- Outer wall, on the latch side, of a foamed −80 °C freezer cabinet. It is in full view and gets wiped.
- Datum: the cabinet's front plane and lower edge. The cabinet is 785 mm deep and 1,451 mm high; this wall is 64.5 mm thick with its foam.
- Top and floor butt against its inner face with 21 mm flanges. The top is welded on; the foam bonds the floor.
- A 64 mm wide plastic door frame is bedded on its front edge. The cold liner's flange covers the frame's inner 15 mm; at least 28 mm between the steels must stay free.
- The 0.8 mm back sheet lies 1 mm inside the rear plane and ends 3 mm short of the outer face.
- A vacuum panel, 600 × 1,200 × 25 mm, lies flat on the skin's inner face.
- The latch's strike, adjustable in its own slots, has two M8 screws 42 mm behind the front, 700 and 740 mm up. They enter an 8 mm plate inside. The latch pulls forward with 400 N, 25 mm outside the wall.
- Yearly need: 3,000.

This wall is a skin on foam, with one loaded spot.

- **Sheet:** 1 mm DC01, laser cut, folded, welded to the top and only then powder-coated, so that the weld doesn't burn the coat. The foam bonded behind it gives the stiffness, except where the vacuum panel keeps it off the skin: 0.72 m² (0.6 × 1.2 m) of 1.14 m². There the panel must be glued to the skin over its whole face before foaming. A second millimetre would add 9 kg (0.825 × 1.451 m × 7.85 kg/m²).
- **Flanges:** 21 mm at front and back, along the full height. The front one gives the door frame a seat and leaves 64.5 − 21 − 15 = 28.5 mm free of steel, which keeps heat from running straight into the liner. The rear one laps the back sheet by 18 mm.
- **Bends:** there are only two and they are parallel, so no corner needs a relief.
- **Strike holes:** two plain 9 mm holes for the M8 screws. The strike adjusts in its own slots, so the wall needs none. The skin is clamped between strike and inner plate, and the plate takes the 10 N·m (400 N × 25 mm) and spreads it over the foam.

The model, in build123d:

```python
"""Latch side. The origin is the middle of its outer face: x runs to the back, y up and z into the foam.
The front plane is at x = -392.5, the lower edge at y = -725.5. The constants place it in the whole freezer, with y from the back and z from the ground."""

from build123d import *

X, Y, Z = Vector(1, 0, 0), Vector(0, 1, 0), Vector(0, 0, 1)
SIDES = (1, -1)


def seat(point, out, along=None):
    """A place on a face, with z pointing out of it."""
    return Plane(origin=point, x_dir=along, z_dir=out).location


W, D, H = 1148, 785, 1981
DECK = 530
SKIN = 1
FLANGE = 21
WRAP_H, WRAP_Z = H - DECK, (H + DECK) / 2
BREAKER_D = 20
FACE = D + BREAKER_D  # the face that the gasket seals on
HINGE_X, HINGE_Y, HINGE_ZS = -W / 2 - 11, FACE + 5, (700, 1260, 1820)
LEAF_L = 64
LEAF_T = 7
KNUCKLE_R = 11
LEAF_SCREWS = 42
BUSH_FLANGE = 2
TAP_PITCH = 40
WASHER_T = 1.6
PIVOT_Y = HINGE_Y + LEAF_SCREWS
PIVOT_Z = 1250
STRIKE_R = 97
STRIKE_T = 6
STRIKE_BACK = 12
SIDE_AT = {s: seat((s * W / 2, D / 2, WRAP_Z), -s * X, -s * Y) for s in SIDES}
LEAF_AT = [seat((HINGE_X, HINGE_Y, z + s * (LEAF_L + BUSH_FLANGE) / 2), s * Z, s * Y) for s in (-1, 1) for z in HINGE_ZS]  # cabinet's, then door's
LATCH_AT = seat((W / 2, PIVOT_Y, PIVOT_Z), X, Y)
STRIKE_AT = LATCH_AT * Pos(-STRIKE_R, 0)
TAPS = (-TAP_PITCH / 2, TAP_PITCH / 2)
HINGE_SCREWS = [p * seat((LEAF_SCREWS, LEAF_T - KNUCKLE_R + WASHER_T, z), Y) for p in LEAF_AT for z in TAPS]
STRIKE_SCREWS = [STRIKE_AT * Pos(-STRIKE_BACK, y, STRIKE_T + WASHER_T) for y in TAPS]


def drill(places, d, on=Location(), deep=12):
    """Holes at places of the product, in a piece that stands at on."""
    with Locations(*[on.inverse() * p for p in places]):
        Cylinder(d / 2, 2 * deep, mode=Mode.SUBTRACT)


def folded(points, t, long, r=None):
    """Sheet bent along y; points (x, z) lie on its middle plane, and the inside radius is one thickness unless given."""
    with BuildPart() as sheet:
        with BuildSketch(Plane.XZ):
            with BuildLine():
                FilletPolyline(*points, radius=(r or t) + t / 2)
            trace(line_width=t)
        extrude(amount=long / 2, both=True)
    return sheet.part


def channel(wide, high, long, t, r=None):
    x = (wide - t) / 2
    return folded([(-x, high), (-x, t / 2), (x, t / 2), (x, high)], t, long, r)


s = 1

with BuildPart() as side:
    add(channel(D, FLANGE, WRAP_H, SKIN))
    drill(STRIKE_SCREWS if s > 0 else HINGE_SCREWS[:6], 9, SIDE_AT[s])

result = side.part
```
